- Leads current from a circuit board, round a right angle, into a socket behind it.
- Board: 1 mm thick, 1.05 mm holes, soldered from below. 1.1 mm is free under it.
- Plug wall: 2.5 mm thick, with square 0.7 mm seats 2.5 mm above the board's top. The wall's near side is 1.1 to 2.6 mm from the hole's axis, depending on the position.
- Socket: takes round 0.8 mm pins. At least 2.5 mm must stand out of the wall in every position, and 5 mm at most.
- The same contact must serve all eight positions.
- Current: up to 1.4 A at 12 V. Plugged and pulled live, in indoor air.
- 480,000 a year.

With 480,000 a year and one shape for all positions, bent wire is the simplest contact: no strip, and no scrap beyond the cut ends. I use 0.8 mm C260 brass, which conducts well and bends without cracking. At 1.4 A it carries 2.8 A/mm². Gold over nickel keeps the surface from tarnishing.

The bend has a 1 mm centreline radius. In the closest position the wall starts 1.1 from the hole's axis, so the wire is already straight when it enters the seat.

The long leg is 7.9. Through the 2.5 wall it stands out 4.3 in the closest position and 2.8 in the farthest, so the assembly sets the order of contact by position alone. The tail is 4.3 and shows 0.8 below the board, enough for a solder fillet within the room there. Both ends are pointed by 0.2, to find hole and socket.

CAD program (OpenSCAD, mm):

```openscad
// Contact. Right-angle pin

$fn = 96;

PIN_D = 0.8;
PIN_L = 7.9;
PIN_TAIL = 4.3;
PIN_R = 1;
PIN_POINT = 0.2;

eps = 0.01;

// Straight leg along +z, with its chamfered point at the origin.
// It runs eps into the bend.
module leg(length) {
    rotate_extrude()
        polygon([
            [0, 0],
            [PIN_D / 2 - PIN_POINT, 0],
            [PIN_D / 2, PIN_POINT],
            [PIN_D / 2, length + eps],
            [0, length + eps]
        ]);
}

// Quarter bend from the tail to the horizontal leg
module bend() {
    translate([0, PIN_R, -PIN_R])
        rotate([90, 0, -90])
            rotate_extrude(angle = 90)
                translate([PIN_R, 0])
                    circle(d = PIN_D);
}

union() {
    translate([0, 0, -PIN_TAIL])
        leg(PIN_TAIL - PIN_R);
    bend();
    translate([0, PIN_L, 0])
        rotate([90, 0, 0])
            leg(PIN_L - PIN_R);
}
```
